Dust must stay out where two cables leave the hood of a workshop motor, and this piece closes that opening. 20,000 a year.

Heights are from the hood's foot, widths from the middle. The opening is in a wall 2 thick. It is 18 wide and 9.7 high, with R3 top corners, and open at the foot. Below it the motor's steel lies 0.2 lower. One cable is 7 across and lies 4 to the left; the other is 6.4 and 4 to the right. Both axes are 5 up.

Inside, behind the wall, there is about 2.6 of depth. The room there is 11 high. It is nearly 30 wide up to 3.9 and narrows to 20.8 at the top.

The cables already have their plugs on, wider than the cables, and must be changeable. Greasy dust and 80 °C occur. Some grip on the cables is welcome.

Grease and warmth suggest NBR, pressed in a mould.

The seal comes from making everything 0.4 too tight. The neck is 18.4 wide for an 18 opening, with holes of 6.6 and 6.0 for the cables. Across the width, 18.4 - 12.6 = 5.8 of rubber must fit into 18 - 13.4 = 4.6, so it is squeezed by about a fifth and also grips the jackets. The neck reaches 0.2 below the foot, down to the steel.

A slit runs from each hole to the foot. The piece is pushed over the cables from above with their plugs on, and the hood then presses the slits shut.

Behind the wall, a flange 24 wide and 2.5 thick keeps the piece from being pulled out. It is 11.4 high in a room of 11, so the hood's roof presses it down. Its top corners are cut off to follow the narrowing room.

CAD program (OpenSCAD, mm):

```openscad
// Grommet. z = 0 is the shoulder that bears on the inside of the hood's front wall; y is up. y = 0 is the hood's foot, and the neck reaches 0.2 below it, down to the motor's steel.

$fn = 96;
eps = 0.01;

DRAFT = 1;
RELIEF_DEPTH = 0.2;
HOOD_H = 13;
HOOD_WALL = 2;
OUTLET_W = 18;
OUTLET_H = 9.7;
OUTLET_R = 3;
GROMMET_SQUEEZE = 0.4;  // over the outlet and under each cable: the rubber round the jackets is squeezed a fifth
GROMMET_FLANGE_W = 24;
GROMMET_FLANGE_H = HOOD_H - HOOD_WALL + GROMMET_SQUEEZE;
GROMMET_FLANGE_T = 2.5;
GROMMET_SLIT = 0.4;  // lets each cable in and out with its plugs on; the hood presses it shut
MOTOR_CABLE_D = 7;
ENCODER_CABLE_D = 6.4;
CABLE_Y = 4;
CABLE_Z = 5;
JACKETS = [[-CABLE_Y, MOTOR_CABLE_D], [CABLE_Y, ENCODER_CABLE_D]];

// The drafted outlet with its upper corners rounded, on a straight foot
module neck_outline(grow) {
    w = OUTLET_W + grow;
    arc_y = OUTLET_H + grow - OUTLET_R;
    arc_x = w / 2 - arc_y * tan(DRAFT) - OUTLET_R / cos(DRAFT);
    hull() {
        translate([-w / 2, -RELIEF_DEPTH])
            square([w, RELIEF_DEPTH]);
        for (x = [-arc_x, arc_x])
            translate([x, arc_y])
                circle(r = OUTLET_R);
    }
}

module flange_outline() {
    x = GROMMET_FLANGE_W / 2;
    polygon([
        [x, 0], [x, GROMMET_FLANGE_H - 3.2], [x - 2.2, GROMMET_FLANGE_H],
        [-x + 2.2, GROMMET_FLANGE_H], [-x, GROMMET_FLANGE_H - 3.2], [-x, 0]
    ]);
}

module cable_outline(d) {
    translate([0, CABLE_Z])
        circle(d = d - GROMMET_SQUEEZE);
    square([GROMMET_SLIT, 2 * CABLE_Z], center = true);
}

difference() {
    union() {
        linear_extrude(HOOD_WALL)
            neck_outline(GROMMET_SQUEEZE);
        translate([0, 0, -GROMMET_FLANGE_T])
            linear_extrude(GROMMET_FLANGE_T)
                flange_outline();
    }
    for (jacket = JACKETS)
        translate([jacket[0], 0, -GROMMET_FLANGE_T - eps])
            linear_extrude(GROMMET_FLANGE_T + HOOD_WALL + 2 * eps)
                cable_outline(jacket[1]);
}
```
